A grab's two shells are kept in step by a link made of two equal side plates, one on each side of the shells' levers. You design that plate.

Its two pins are 34.94 mm in diameter and 205.8 mm apart. Each pin turns in a hardened bush that stands 2 mm out of a lever 25 mm thick; the plates run against the ends of the bushes with 0.2 mm of play. Pin length will follow your thickness. The levers turn by up to 85° against the link.

Normally the link carries little. If one shell wedges while the other is pushed on at full oil pressure, each plate takes 150 kN in compression or 130 kN in tension. Mud, stones and frost are normal. We need 800 a year.

The wedge case decides. I forge the strap in 42CrMo4 and temper it to about 30 HRC; 800 a year pay for the die, and the shape needs little cutting.

The shank is 42 mm wide and 11 mm thick, about 450 mm² after draft. 150 kN gives 333 MPa. Counted as hinged at both ends, it would buckle sideways only at about 220 kN.

The eyes are thicker, 16 mm, to spread the pin's pressure. Their faces stand 2.5 mm out from the shank on both sides, so only they touch the bushes, and only they and the bores need machining. They blend into the shank with 30 mm radii.

The die parts at mid-thickness, with 6° of draft each way, so the strap has no handed side in the forging. The bores are 35 mm, with a 1 mm lead-in on one face for the pin.

CAD program (CadQuery, mm):

```python
"""Strap."""

import math
import cadquery as cq

LEAD = 1  # lead-in chamfer
FORGE_DRAFT = 6
PIVOT_X = 130  # from the middle to each pivot
UPPER_EYE, LOWER_EYE, STRAP_EYE_R = (125, 84), (120, 186), 39  # radius and angle of the compensation pins
PIN_D = 35
STRAP_T = 16
STRAP_W = 42
STRAP_WEB = 11


def polar(r, angle, centre=(0, 0)):
    return (centre[0] + r * math.cos(math.radians(angle)), centre[1] + r * math.sin(math.radians(angle)))


def shell_point(side, eye, opened):
    """Where an eye (radius, angle) of the left (-1) or right (1) shell stands, from the middle between the pivots."""
    x, z = polar(eye[0], eye[1] + opened, (PIVOT_X, 0))
    return (side * x, z)


STRAP_L = math.dist(shell_point(1, UPPER_EYE, 0), shell_point(-1, LOWER_EYE, 0))
EYES = [(-STRAP_L / 2, 0), (STRAP_L / 2, 0)]
NECK_R = 30  # between the web and the eyes


def turned(profile):
    """The solid of revolution of (radius, length) points."""
    return cq.Workplane("XZ").polyline(profile).close().revolve(360, (0, 0), (0, 1))


def strap_forging():
    # where the neck arcs touch the straight sides (x1, y1) and the eyes (x2, y2)
    reach = STRAP_EYE_R + NECK_R
    rise = STRAP_W / 2 + NECK_R
    run = math.sqrt(reach**2 - rise**2)
    x1, y1 = STRAP_L / 2 - run, STRAP_W / 2
    x2, y2 = STRAP_L / 2 - run * STRAP_EYE_R / reach, rise * STRAP_EYE_R / reach
    end = STRAP_L / 2 + STRAP_EYE_R

    strap = (
        cq.Workplane("XY")
        .moveTo(-x1, -y1)
        .lineTo(x1, -y1)
        .tangentArcPoint((x2, -y2), relative=False)
        .threePointArc((end, 0), (x2, y2))
        .tangentArcPoint((x1, y1), relative=False)
        .lineTo(-x1, y1)
        .tangentArcPoint((-x2, y2), relative=False)
        .threePointArc((-end, 0), (-x2, -y2))
        .tangentArcPoint((-x1, -y1), relative=False)
        .close()
        .extrude(STRAP_WEB / 2, taper=FORGE_DRAFT)
        .faces(">Z")
        .edges()
        .fillet(2)
        .mirror("XY", union=True)
    )

    top, r = STRAP_T / 2, STRAP_EYE_R - 4
    eye = turned([(0, -top), (r - 4, -top), (r, -STRAP_WEB / 2), (r, STRAP_WEB / 2), (r - 4, top), (0, top)])
    for x, y in EYES:
        strap = strap.union(eye.translate((x, y, 0)))
    return strap


result = (
    strap_forging()
    .faces(">Z")
    .workplane(origin=(0, 0, 0))
    .pushPoints(EYES)
    .hole(PIN_D)
    .faces(">Z")
    .edges(cq.selectors.RadiusNthSelector(0))
    .chamfer(LEAD)
)
```
